This shaft joins the motor of a small piston compressor to its crank at one end and its cooling fan at the other; 20,000 are needed a year. Measured from the crank end, it carries a crank of 10 mm bore from 0.5 to 20 mm, 6201 bearings (12 mm bore, 10 mm wide) at 39 to 49 and 118 to 128 mm, a rotor stack of 17 mm bore at 60 to 100 mm, and a fan of 10 mm bore, flat-sided 4 mm from the axis, at 141 to 155 mm. The piston loads it with up to 515 N sideways at 16 mm, once a turn at up to about 1,750 rpm; the crank is driven through an M6 set screw, 6 mm from the crank end, which needs a flat to press on, and a wave washer presses the rear bearing towards the rotor.

The worst bending is at the front bearing: 515 N × 28 mm over a 12 mm section (170 mm³) gives 85 MPa, once a turn. Plain C45 takes that without hardening.

Each piece gets its own shoulder, so assembly needs no measuring. Diameters step up from both ends to an 18.4 mm collar, which stops the rotor on one side and the rear bearing on the other. The rotor seat is 17.04 mm and the bearing journals 12.01 mm, for press fits. The ways leading to them are 0.1 mm smaller, so parts slide until they reach their seats.

The crank end is 9.98 mm, a slip fit, with a flat 11 mm long. The fan end is 10.08 mm with a flat at the same depth, and a groove 8 mm across takes a retaining clip. The shaft is turned from both ends, the flats are milled, and journals and seats are ground in one holding so that they run true to each other.

The part in CadQuery (millimetres):

```python
"""Shaft, along X. The crank end is at x = -68, so a place measured from that end is x + 68."""

import cadquery as cq

FRONT_WALL_X = 29
REAR_WALL_X = 62
STACK_X0 = -8
STACK_X1 = 32
BEARING_W = 10
SHAFT_X0, SHAFT_X1, CRANK_X, WAVE_GAP = -68, 91, -48, 2
SHOULDER_X0, SHOULDER_X1 = BEARING_W - FRONT_WALL_X, REAR_WALL_X - WAVE_GAP - BEARING_W
ROTOR_SEAT_D = 17.04
COLLAR_D = 18.4
JOURNAL_D = 12.01
CRANK_END_D = 9.98
FAN_END_D = 10.08
EASED = 0.05
FAN_X = 73
FAN_L = 14
SHAFT_FLAT, CLIP_X, CLIP_D, CLIP_W = 4, FAN_X + FAN_L + 0.2, 8, 1.05  # flats from the axis; groove to DIN 6799
SHAFT_FLATS = ((SHAFT_X0, SHAFT_X0 + 11), (FAN_X, SHAFT_X1))


def shaft_profile():
    """(x, radius) from the crank's end to the fan's. Crank, bearings, rotor and fan each stop on a shoulder, and the ways to the bearing and rotor seats are eased."""
    crank, journal, seat, collar, fan, groove = (d / 2 for d in (CRANK_END_D, JOURNAL_D, ROTOR_SEAT_D, COLLAR_D, FAN_END_D, CLIP_D))
    return [(SHAFT_X0, crank - 0.5), (SHAFT_X0 + 0.5, crank), (CRANK_X, crank),
            (CRANK_X, journal - EASED), (-FRONT_WALL_X - 2, journal - EASED), (-FRONT_WALL_X - 1, journal), (SHOULDER_X0, journal),
            (SHOULDER_X0, seat - 0.3), (SHOULDER_X0 + 1, seat - EASED), (STACK_X0 - 1, seat - EASED), (STACK_X0, seat), (STACK_X1, seat),
            (STACK_X1, collar), (SHOULDER_X1 - 1, collar), (SHOULDER_X1, collar - 0.7),
            (SHOULDER_X1, journal), (REAR_WALL_X - 1, journal), (REAR_WALL_X, journal - EASED), (FAN_X, journal - EASED),
            (FAN_X, fan), (CLIP_X, fan), (CLIP_X, groove), (CLIP_X + CLIP_W, groove), (CLIP_X + CLIP_W, fan), (SHAFT_X1 - 0.5, fan), (SHAFT_X1, fan - 0.5)]


result = (
    cq.Workplane("XY")
    .polyline([(SHAFT_X0, 0), *shaft_profile(), (SHAFT_X1, 0)])
    .close()
    .revolve(360, (0, 0, 0), (1, 0, 0))
)
for start, end in SHAFT_FLATS:
    result = result.cut(
        cq.Workplane("XY", origin=((start + end) / 2, 0, SHAFT_FLAT))
        .box(end - start, JOURNAL_D, 2, centered=(True, True, False))
    )
```
